A small rubber lip seal keeps bath water out of a toy's motor room, and this part keeps the seal in its pocket. Taking the seal's outer face as zero, the ABS pocket is 6.0 mm in diameter and runs 3.0 mm further out to the end of its boss, the propeller's hub turns 1.0 mm beyond that, and a 2 mm steel shaft passes through the middle at up to 8,000 rpm; the seal's lip is set back 0.2 mm, so only its outer rim may be pressed. Warm air inside pushes outwards with 7 kPa, about 0.2 N on the pocket's area, and a child must not be able to pick the part out.

With only 0.2 N to hold, a plain pressed ring is enough. It is moulded 6.08 mm across for a 6.0 mm pocket, with a 0.3 mm lead at the inner end so that it starts straight.

The bore is 2.4 mm, which leaves 0.2 mm round the shaft. If the shaft runs out far enough to touch, acetal rubs on steel with little friction, so acetal is the material.

The inner face is flat and bears on the seal's rim, clear of the recessed lip. A length of 2.4 mm leaves 0.6 mm of the boss standing beyond the cap, enough to push over it as a lock against picking fingers.

CAD program (build123d, mm):

```python
"""Seal cap."""

from build123d import *

SEAL_D = 6
SHAFT_HOLE = 2.4
CAP_L, CAP_BORE, CAP_PRESS = 2.4, SHAFT_HOLE, 0.08


def turned(*points):
    """A solid of revolution about X through points (x, radius)."""
    with BuildPart() as solid:
        with BuildSketch():
            Polygon(*points, align=None)
        revolve(axis=Axis.X)
    return solid.part


r, bore = (SEAL_D + CAP_PRESS) / 2, CAP_BORE / 2
with BuildPart() as cap:
    add(turned((0, bore + 0.2), (0, r - 0.3), (0.3, r), (CAP_L, r), (CAP_L, bore), (0.2, bore)))

result = cap.part
```
